When a magnetic lock is switched off, leftover magnetism can keep its armature stuck. A sprung pin in the armature has to break that hold.

Datum: the armature's contact face; the armature is 10 mm thick.
- Stepped hole: 8.5 mm across to 1.4 mm deep, 6.6 mm to 7 mm deep, then 4.2 mm.
- Stop: a DIN 6799 3.2 clip, 0.6 mm thick, bears on a surface 8 mm deep, facing the back.
- Spring: 6.2 mm outside, 4.2 mm inside, seated 7 mm deep. It pushes the pin out with 10 N, rising to 22 N when flush.
- The pin pushes on a steel pole 8 mm wide and must open a gap of at least 0.4 mm.
- Pressed flush, it must not stand out of the armature's back.
- It should hold no magnetism itself. Indoors, no lubrication.
- Quantity: 50,000 a year.

Stainless 304 is close to non-magnetic and needs no plating that could wear in the hole. The shape is a headed pin, so it is cold headed in two blows, its groove is rolled, and it is passivated. Cold heading leaves 304 slightly magnetic, but even at 0.1 T the head's 7.6 mm flat (45 mm²) would cling to the pole with only B²A/2μ₀ = 0.2 N.

The head is 8.2 mm across, which guides it in the 8.5 mm bore. Its rim is rounded by 0.3 mm, leaving a 7.6 mm flat that lies within the 8 mm pole. At 1.2 mm thick it can sink 0.2 mm below flush before it bottoms, so it never holds the armature off.

The 4 mm stem runs through the spring. Its 3.2 mm groove is placed so that the clip stops the pin 0.5 mm proud, or 0.55 mm once the spring has taken up the clip's 0.05 mm of play in the groove. Beyond the groove 0.8 mm of stem is left to back the clip. That makes the pin 9.95 mm long, and when flush its end lies 0.05 mm inside the armature's back.

The model, in OpenSCAD:

```openscad
/*
Kick-off pin.

Z = 0 is the stem's free end and the head is at the top. With the pin 0.5 mm proud,
the armature's contact face is at Z = 9.45 and its back at Z = -0.55.
*/

$fn = 96;

ARM_T = 10;
KICK_HEAD = 8.2;
KICK_HEAD_R = 0.3;
KICK_PROUD = 0.5;
KICK_HEAD_T = 1.2;
STEM_D = 4;
GROOVE_D = 3.2;
GROOVE_W = 0.65;
STEM_END = 0.8;
CLIP_SLOT_DEPTH = 2;
KICK_Z = CLIP_SLOT_DEPTH - GROOVE_W - STEM_END;  // pressed flush, the stem stays inside the armature
KICK_L = ARM_T + KICK_PROUD - KICK_Z;

eps = 0.01;

// Points of an arc about c, from angle a0 to a1
function arc(c, r, a0, a1, n = 24) =
    [for (i = [0:n]) let (a = a0 + (a1 - a0) * i / n) c + r * [cos(a), sin(a)]];

module pin() {
    head_z = KICK_L - KICK_HEAD_T;
    rotate_extrude()
        polygon(concat(
            [[0, 0], [STEM_D / 2, 0]],
            // fillet under the head
            arc([STEM_D / 2 + KICK_HEAD_R, head_z - KICK_HEAD_R], KICK_HEAD_R, 180, 90),
            [[KICK_HEAD / 2, head_z]],
            // rounded rim of the head
            arc([KICK_HEAD / 2 - KICK_HEAD_R, KICK_L - KICK_HEAD_R], KICK_HEAD_R, 0, 90),
            [[0, KICK_L]]
        ));
}

module groove() {
    translate([0, 0, STEM_END])
        difference() {
            cylinder(d = STEM_D + 1, h = GROOVE_W);
            translate([0, 0, -eps])
                cylinder(d = GROOVE_D, h = GROOVE_W + 2 * eps);
        }
}

difference() {
    pin();
    groove();
}
```
